A cabinet door of about 6.5 kg turns on two vertical pins. This piece carries the upper one and must come off so that the door can be lifted out. All sizes run from the pin's axis, at the level of the frame rail's top.

The pin has a 12 mm collar below that level and a spigot above it, 7.9 mm in diameter and 3 mm long; it is stainless 304. Two M5 studs stand 10 mm up from the rail, 33 mm behind the axis, 5 and 35 mm to the left. Each has a welding collar 6.5 mm in diameter and 1 mm high.

The door's weight pulls the pin sideways with about 26 N. Overhead, a cover leaves 12.8 mm, and its front fold is 7.8 mm ahead of the axis. We build 200 a year, for indoor use.

A flat plate is enough: it lies on the rail, reaches forward to the pin and is held by two nuts. I laser-cut it from 3 mm stainless 304, which equals the spigot's length, so the pin can be welded from above and its collar squares it from below.

The plate is 60 x 52 mm with 4 mm corners. Its front edge is 6.5 mm ahead of the axis, 1.3 mm inside the cover's fold. When the plate turns within the play of its stud holes, its right front corner comes 0.47 mm forward, which still leaves 0.8 mm. With the edge at 7.5 mm, only 0.3 mm inside the fold, that corner would foul it by about 0.2 mm. Plate and M5 flange nuts stand 8 mm high and the studs 10 mm, under the 12.8 mm available.

The pin's hole is 8 mm. The stud holes are 7 mm, so they drop over the 6.5 mm welding collars and the plate lies flat. The 0.25 mm left around each collar also lets the fitter set the door upright before tightening.

The part in build123d (millimetres):

```python
"""Hinge leaf. Carries the upper pin at its origin, and comes off to lift the door out."""

from build123d import *

HINGE_RAIL_Y = -308
HINGE_X = 260
HINGE_Y = -341
PIVOT_D = 8
LEAF_T, LEAF_STUDS_X = 3, (225, 255)


def holes(d, spots):
    """Through holes along z."""
    with Locations(*spots):
        Hole(d / 2)


def pad(w, h, r, z0, z1, at=(0, 0), mode=Mode.ADD):
    with BuildSketch(Plane.XY.offset(z0)) as outline:
        with Locations(at):
            RectangleRounded(w, h, r)
    extrude(outline.sketch, amount=z1 - z0, mode=mode)


studs = [(x - HINGE_X, HINGE_RAIL_Y - HINGE_Y) for x in LEAF_STUDS_X]
with BuildPart() as leaf:
    pad(60, 52, 4, 0, LEAF_T, (-18, 19.5))
    holes(PIVOT_D, [(0, 0)])
    holes(7, studs)

result = leaf.part
```
